This small gear sits at the foot of a toy's upright drive shaft and turns the wheel axle below. It also stops the swivelling turret from falling off when a child lifts the toy.

Requirements, heights from the wheel axle's centre:
- Shaft end: 2.0 mm, knurled to 2.15, pointing down from a 3 mm shoulder at 7.05 mm to its tip at 3.45 mm.
- Mate: a nylon crown gear on the axle, 20 teeth, module 0.5, face from 4.9 to 5.9 mm up. Its tooth tips are 2.2 mm from the shaft's axis and its roots 3.2 mm. The axle is to turn at half the shaft's speed.
- The turret's ceiling, with a 3.2 mm hole, is at 7.35 mm.
- The axle's collar below has a radius of 2.3 mm.
- 16 N mm at stall, greased.
- Quantity: 50,000 a year.

Half speed into twenty teeth means ten here. At stall a tooth carries 16 / 2.5 = 6.4 N over a face of only 1 mm, so the root matters. A standard ten-tooth gear would be undercut there; a profile shift of +0.3 fattens it. At full height the tips would then come to 3.15 mm radius, only 0.05 mm from the crown's roots, so I shorten them to 3.05 mm, which leaves 0.15 mm.

I choose moulded acetal, which runs well on nylon. The 1.95 mm bore is pressed up to the shaft's shoulder, and the small root still leaves about 1 mm of wall round it.

The gear is 3.6 mm long, like the shaft's end, so it grips along the whole seat and still stays 1.15 mm above the axle's collar. Its upper face is wider than the 3.2 mm hole and stands 0.3 mm below the ceiling: that face catches the turret when the toy is lifted, so no clip is needed.

The model, in CadQuery:

```python
"""Lower pinion, drawn upside down: z = 0 is its upper face, 7.05 mm above the axle's centre, and z runs down the shaft."""

from math import acos, cos, pi, radians, sin, tan
import cadquery as cq

SEAT_LEAD_IN = 0.15
SHAFT_D = 2.0
TIGHT = 0.05
PRESS_BORE = SHAFT_D - TIGHT
MODULE, PRESSURE = 0.5, radians(20)
PINION = (10, 0.3, 3.05, 2.05)
THINNING = 0.04
SHAFT_END_L = 3.6


def polar(r, angle):
    return r * cos(angle), r * sin(angle)


def half_tooth(gear, r, thinning):
    """Half the angle that an involute tooth takes at radius r."""
    teeth, shift = gear[:2]
    angle = acos(min(MODULE * teeth / 2 * cos(PRESSURE) / r, 1))
    return (pi / 2 + 2 * shift * tan(PRESSURE) - thinning / MODULE) / teeth + tan(PRESSURE) - PRESSURE - tan(angle) + angle


def gear_outline(gear):
    """A spur gear with a tooth on +x."""
    teeth, _, tip, root = gear
    base = MODULE * teeth / 2 * cos(PRESSURE)
    radii = (base, base + 0.4 * (tip - base), tip)
    foot = half_tooth(gear, base, THINNING)
    outline = cq.Workplane("XY").moveTo(*polar(root, -foot))
    for at in (2 * pi * k / teeth for k in range(teeth)):
        rising, falling = ([polar(r, at + side * half_tooth(gear, r, THINNING)) for r in radii] for side in (-1, 1))
        outline = (
            outline.lineTo(*rising[0])
            .threePointArc(rising[1], rising[2])
            .threePointArc(polar(tip, at), falling[2])
            .threePointArc(falling[1], falling[0])
            .lineTo(*polar(root, at + foot))
            .threePointArc(polar(root, at + pi / teeth), polar(root, at + 2 * pi / teeth - foot))
        )
    return outline.close()


gear = PINION
length = SHAFT_END_L
lead_in = SEAT_LEAD_IN

result = (
    gear_outline(gear)
    .extrude(length)
    .faces("<Z")
    .workplane(origin=(0, 0, 0))
    .cskHole(PRESS_BORE, PRESS_BORE + 2 * lead_in, 60)
)
```
